In the waist of a palletizing robot, a tube must lead eight cables and hoses, a bundle 64 mm across, up through an oil-filled gearbox and keep the oil away from them. It is fixed to the turning frame's top face, the datum, by four M6 screws on a 124 mm circle. It fills a 100 mm bore that is full-size from 3 to 20 mm below that face and must be oil-tight there, and it runs in a shaft seal for 100 mm, fixed to the base, whose lip lies between 211 and 223 mm below the face. The frame turns 180° each way at up to 130°/s, a rubber clamp with at least 10 mm of rubber round the bundle sits in the tube's top, and 200 are needed a year.

The seal fixes the outside at 100 mm, and the bundle with its clamp needs at least 84 inside. I bore it to 88, which leaves a wall of 6.

It is turned from thick 6061-T6 tube with a 140 mm flange, 6 thick, for the four screws. The lip runs in oil, and the rubbing speed is only 2.27 rad/s × 0.05 m = 0.11 m/s, so it stays cool. But bare aluminium is too soft for it: at about 95 HB, where a seal wants about 45 HRC, it wears into a groove and lets oil down onto the cables. So I give the tube a hard-anodized skin 0.05 thick, polished to Ra 0.4 where the lip runs. That takes the outside from 99.9 to 99.95, which still enters the frame's bore.

The tube ends 228 below the face, 5 past the seal. A 1 mm chamfer there is too small to lead it through the lip: it leaves the end 97.9 across, where a seal for 100 wants about 94.5, and the edge can cut the lip or fold it back. So this chamfer is 2.75 deep and 4.8 long, which brings the end down to 94.4 and stops just short of the seal. The bore's chamfer at this end is 2, so that 1.2 of end face stays between them.

The frame's bore is full-size only from 3 to 20 mm below the face, so the O-ring groove sits 16 below it. Its 2.5 mm cord is squeezed by a fifth, and 4 mm of wall remains under the groove. Both ends of the bore are chamfered, so that no cable lies on a sharp edge while it twists: by 3 mm at the top, and by 2 at the lower end, which is still enough for that.

The part in CadQuery (millimetres):

```python
"""Cable tube."""

import cadquery as cq

MOTOR_OUT = 58
WAIST_MOTOR_ANGLE = 122
TUBE_O_RING = (96, 2.5)
GROOVE_W = 1.36
SPIGOT_H = 7

BASE_H = 215
FLOOR_Z = 380
GEAR_GAP = 3
MOTOR_PAD_Z = FLOOR_Z + SPIGOT_H + GEAR_GAP + MOTOR_OUT
TUBE_D = 100
PILOT_PLAY = 0.1

TUBE_BORE = 88
TUBE_O_RING_Z = -16
TUBE_R, TUBE_END = (TUBE_D - PILOT_PLAY) / 2, BASE_H + 5 - MOTOR_PAD_Z  # as turned; the hard-anodized skin adds 0.05 to the diameter
SEAL_LEAD, SEAL_LEAD_L, END_SINK = 2.75, 4.8, 2  # the chamfer that leads the lower end through the shaft seal's lip, and the bore's chamfer beside it
FLANGE_R, FLANGE_H = 70, 6
LEAD, SINK = 1, 3
SCREW_R, SCREW_CLEAR = 62, 6.6

CABLE_TUBE = [
    (TUBE_BORE / 2 + END_SINK, TUBE_END),
    (TUBE_R - SEAL_LEAD, TUBE_END),
    (TUBE_R, TUBE_END + SEAL_LEAD_L),
    (TUBE_R, 0),
    (FLANGE_R, 0),
    (FLANGE_R, FLANGE_H - LEAD),
    (FLANGE_R - LEAD, FLANGE_H),
    (TUBE_BORE / 2 + SINK, FLANGE_H),
    (TUBE_BORE / 2, FLANGE_H - SINK),
    (TUBE_BORE / 2, TUBE_END + END_SINK),
]

tube = cq.Workplane("XZ").polyline(CABLE_TUBE).close().revolve(360, (0, 0, 0), (0, 1, 0))

groove = (
    cq.Workplane("XZ")
    .center(TUBE_O_RING[0] / 2 + TUBE_O_RING[1] / 2, TUBE_O_RING_Z)
    .rect(TUBE_O_RING[1], GROOVE_W * TUBE_O_RING[1])
    .revolve(360, (-(TUBE_O_RING[0] + TUBE_O_RING[1]) / 2, 0, 0), (-(TUBE_O_RING[0] + TUBE_O_RING[1]) / 2, 1, 0))
)

holes = (
    cq.Workplane("XY")
    .polarArray(SCREW_R, WAIST_MOTOR_ANGLE + 45, 360, 4)
    .circle(SCREW_CLEAR / 2)
    .extrude(FLANGE_H)
)

result = tube.cut(groove).cut(holes)
```
